First gear of a quiet bench drive, fixed to the motor's rotor. Datum: the front end of the rotor's shaft, measured toward the motor.

- Shaft: 2.02 mm across up to 3.3 mm, then a cone up to a 2.47 mm journal.
- It drives a 25-tooth brass wheel at 2.5:1 on a 7 mm centre distance. Module 0.4, pressure angle 20°, the wheel's teeth shifted in by 0.4 module. The wheel's face lies from 0.43 to 2.43 mm.
- The rotor floats ±0.25 mm along its axis; the wheel can move 0.23 mm forward and 0.08 mm back. At least 1.9 mm of the wheel's face must stay in mesh.
- A plate from 2.8 to 4.0 mm has a 5.6 mm hole round the shaft.
- 4,500 rpm, both ways; 5.9 mN m rated, 26 mN m in a jam.
- Greased. 50,000 a year.

A ratio of 2.5:1 against 25 teeth means ten teeth. They are shifted out by 0.4 module, which matches the wheel, keeps the 7 mm centres and nearly removes the undercut that so few teeth would have.

Brass is chosen for a quiet fast mesh, and it turns and hobs quickly. It is strong enough: a jam puts 26 mN m / 2 mm = 13 N on a tooth, about 60 MPa at its root over the 2 mm in mesh.

The pinion is 3.5 mm long. It reaches past the wheel by 0.43 mm in front and 1.07 mm behind, so at the worst of both floats only 0.05 mm of the wheel's face is out of mesh. Its tips are 5.12 mm across, so it passes through the plate's hole with 0.24 mm all round. The 2 mm bore is a press fit and leaves 0.66 mm under the teeth. A small countersink at the motor's end meets the shaft's cone.

The model, in build123d:

```python
"""Motor pinion."""

import math
from build123d import *

EDGE = 0.2  # broken edges of small pieces
MODULE, PRESSURE_ANGLE, SHIFT, ROOT_R = 0.4, 20, 0.4, 0.12
PINION_TEETH = (10, 10, 12, 10)  # the first is this pinion, here and in PINION_L; the others are later pinions of the drive
PINION_L = (3.5, 5.1, 7.8, 7.8)
PINION_BACKLASH = 0.01
PINION_SEAT_D = 2


def polar(radius, degrees):
    return radius * math.cos(math.radians(degrees)), radius * math.sin(math.radians(degrees))


def tip_d(teeth, shift):
    return MODULE * (teeth + 2 + 2 * shift)


def root_d(teeth, shift):
    return MODULE * (teeth - 2.5 + 2 * shift)


def half_tooth(teeth, shift, backlash, radius):
    """Half the angle that an involute tooth takes up at this radius."""
    pressure = math.radians(PRESSURE_ANGLE)
    base = MODULE * teeth / 2 * math.cos(pressure)
    roll = math.acos(min(base / radius, 1))
    thick = MODULE * (math.pi / 2 + 2 * shift * math.tan(pressure)) - backlash
    return math.degrees(thick / (MODULE * teeth) + math.tan(pressure) - pressure - math.tan(roll) + roll)


def gear_outline(teeth, shift, backlash):
    """Involute teeth, the first on x."""
    tip, root = tip_d(teeth, shift) / 2, root_d(teeth, shift) / 2
    start = MODULE * teeth / 2 * math.cos(math.radians(PRESSURE_ANGLE))
    flank = [(r, half_tooth(teeth, shift, backlash, r)) for r in (start + (tip - start) * f for f in (0, 0.1, 0.3, 0.6, 1))]
    pitch, foot, top = 360 / teeth, flank[0][1], flank[-1][1]
    toe = foot + math.degrees(ROOT_R / root)
    with BuildLine() as tooth:
        for side in (-1, 1):
            Spline(*[polar(r, side * a) for r, a in flank])
            straight = Line(polar(start, side * foot), polar(root + ROOT_R, side * foot))
            TangentArc(straight @ 1, polar(root, side * toe), tangent=straight % 1)
        CenterArc((0, 0), tip, -top, 2 * top)
        CenterArc((0, 0), root, toe, pitch - 2 * toe)
    with BuildSketch() as outline:
        make_face([edge.rotate(Axis.Z, k * pitch) for k in range(teeth) for edge in tooth.edges()])
    return outline.sketch


with BuildPart() as pinion:
    extrude(gear_outline(PINION_TEETH[0], SHIFT, PINION_BACKLASH), PINION_L[0])
    with Locations((0, 0, PINION_L[0])):
        CounterSinkHole(PINION_SEAT_D / 2, PINION_SEAT_D / 2 + EDGE, PINION_L[0], 90)

result = pinion.part
```
